The scroll ring of a small chuck turns by hand on a hub and is kept there by a circlip. The circlip is narrow, has a 3 mm gap and two lugs, and would scrape the ring if they touched. I need a part between them.

Measure from the ring's rear running face. The circlip's front face is 2.1 mm behind it, and 0.1 mm of that must stay free as play. The hub is 27.97 mm in diameter. The circlip's lugs reach 18.1 mm from the axis. The running face lies in a recess 1 mm deep, 47 mm across at its floor. The ring makes about four slow turns each time the jaws are wound from end to end, in greasy dust. Quantity: 600 a year.

The gap of 2.1 mm less 0.1 mm of play makes this a washer of 2 mm, a stock sheet thickness, so its faces need no machining. Sheet sold as 2 mm can be nearly 0.1 mm thicker, which would use up the play, so it is measured before cutting and only sheet of 2.00 mm or less is taken. At 42 mm across it covers the circlip's lugs by almost 3 mm all round and leaves 2.5 mm to the edge of the recess. The ring therefore runs on a closed flat face, whichever way the circlip's gap points.

The bore is 28.3 mm, which drops over the 27.97 mm hub and leaves the centring to the ring. Stainless 304 needs no coating that the ring could wear off. The washer is laser-cut, then tumbled to take the burr off both edges, since a burr would use up the 0.1 mm of play.

CAD program (build123d, mm):

```python
"""Thrust washer; z = 0 is its face on the circlip, 2.1 mm behind the ring's running face, and +Z points to the ring."""

from build123d import *

HUB_D = 28
WASHER_D, WASHER_T, WASHER_PLAY = 42, 2, 0.3
d = WASHER_D
bore = HUB_D + WASHER_PLAY
length = WASHER_T

with BuildPart() as ring:
    with BuildSketch():
        Circle(d / 2)
        Circle(bore / 2, mode=Mode.SUBTRACT)
    extrude(amount=length)

result = ring.part
```
